A picking cart's front scanner looks out through a slot that runs round the nose. This part is the slot's lower face: it hides the chassis and carries the posts of the slot's upper face. Datum: centre line, on the line where the nose begins; x across, f forward, in mm.

- Nose skirt below, outline corners (x, f): (±275, 0), (±249, 142), (±197, 200), (0, 223). Its inward lip has M4 threads at (±249, 69), (±166, 191) and (±67, 202).
- Posts, M4, at (±70, 95) and (±213, 20); they screw into threaded supports that meet the part's underside there.
- Scanner head, 56 across, stands up through the part at (0, 170). It is already in place when this part is fitted, from the front.
- Nothing may rise into the scanner's view, 25 high above the part and 122° to each side of straight ahead; the posts stand behind it.
- Light load: covers and a hand's push. Stray reflections are unwelcome.
- Yearly need: 200.

Because the scanner is there first, a round hole would not do: the plate could not pass the head from the front. I cut a slot 64 mm wide, open at the rear edge, with a round end about the scanner. It leaves 4 mm round the head, and a bridge of about 19 mm stays in front to join the two halves.

The rest is a flat sheet. Six countersunk holes take the lip screws and four 4.5 mm holes take the posts, so it is held close to its edge and again near the middle. With that support 2 mm aluminium is enough, and there are no bends to rise into the scanner's view. It is laser cut, which needs no tool, and the six lip holes are then countersunk with a standard cutter.

The lip screws go in from above, where an M4 button head would stand 2.2 mm up in the scanner's view. A countersunk M4 head is 2.5 mm deep, too deep for this sheet. So the six lip holes are 3.4 mm, countersunk at 90° to 6.8 mm, for M3 countersunk screws: their heads are 1.9 mm deep and lie flush, and M3 is enough for covers and a hand's push. I ask the skirt's designer to make the six lip threads M3 instead of M4, in the same places.

The outer edge stands 1.5 mm back from the skirt's outline, so it cannot stand proud of it. Black powder coating keeps reflections down.

The model, in build123d:

```python
"""Slot floor. Drawn from the cart's origin, on the floor midway between the drive wheels: z up, nose toward -y, so the brief's f is -y - 105."""

from build123d import *

HALF_WIDTH, BAY = 275, 105  # the nose begins BAY ahead of the drive wheels' axle
NOSE = [(0, -328), (197, -305), (249, -247), (HALF_WIDTH, -BAY)]  # plan of the skirt, right half
SEAM = 0.5
LIP_SCREW = 13
LIP_SINK = 6.8  # takes an M3 countersunk head
SLOT_LOW = 163
LINING = 2
LINING_BACK = 1.5
FRAME_X = 228
FRONT_CASTER_Y = -220
SCANNER_Y = -275
SCANNER_HEAD = 56
SCANNER_NOTCH = SCANNER_HEAD + 8
CLEAR = {3: 3.4, 4: 4.5, 5: 5.5, 6: 6.6, 8: 9}
Z = Vector(0, 0, 1)
SIDES = (1, -1)


def facing(point, way):
    """A place whose z points along way."""
    return Plane(origin=point, z_dir=way).location


def holes(diameter, places, depth=12):
    """Holes from each place, depth along its -z."""
    with Locations(*[place * Pos(0, 0, -depth / 2) for place in places]):
        Hole(diameter / 2, depth / 2)


def both_halves(half, z):
    """A plan's right half, anticlockwise, joined to its mirror image."""
    mirrored = [(-x, y) for x, y in half[::-1] if x]
    return [Vector(x, y, z) for x, y in (mirrored + half if half[0][1] < 0 else half + mirrored)]


def normal_of(ring):
    return sum((a.cross(b) for a, b in zip(ring, ring[1:] + ring[:1])), Vector()).normalized()


def set_back(ring, by):
    """The polygon with each edge moved inward by its own distance."""
    up, count = normal_of(ring), len(ring)
    ways = [(ring[(k + 1) % count] - ring[k]).normalized() for k in range(count)]
    return [ring[k] + (ways[k] * by[k - 1] - ways[k - 1] * by[k]) / ways[k - 1].cross(ways[k]).dot(up) for k in range(count)]


def on_lips(chain, up, shares, lift):
    """Screw places on the lips of a chain: shares lists, for each edge, how far along it they stand."""
    return [facing(a + (b - a) * share + up.cross((b - a).normalized()) * LIP_SCREW + up * lift, up)
            for a, b, some in zip(chain, chain[1:], shares) for share in some]


NOSE_SHARES = [(0.5,), (), (0.15, 0.65), (0.35, 0.85), (), (0.5,)]
SKIRT_SCREWS = on_lips(both_halves(NOSE, SLOT_LOW), Z, NOSE_SHARES, LINING)
INNER_POSTS = [Pos(s * 70, FRONT_CASTER_Y + 20, SLOT_LOW + LINING) for s in SIDES]
SLOT_POSTS = INNER_POSTS + [Pos(s * (FRAME_X - 15), -125, SLOT_LOW + LINING) for s in SIDES]


def lining(plan, z):
    """A black plate above or below the scanner's slot, notched so that it slides in past the scanner's head."""
    ring = both_halves(plan, 0)
    with BuildSketch(Plane.XY.offset(z)) as outline:
        Polygon(*set_back(ring, [LINING_BACK] * (len(ring) - 1) + [SEAM]), align=None)
        with Locations((0, SCANNER_Y / 2)):
            SlotCenterToCenter(-SCANNER_Y, SCANNER_NOTCH, rotation=90, mode=Mode.SUBTRACT)
    return outline.sketch


with BuildPart() as plate:
    extrude(lining(NOSE, SLOT_LOW), amount=LINING, dir=Z)
    holes(CLEAR[4], SLOT_POSTS)
    with Locations(*SKIRT_SCREWS):  # sunk, so that no head rises into the scanner's view
        CounterSinkHole(CLEAR[3] / 2, LIP_SINK / 2, 5, 90)

result = plate.part
```
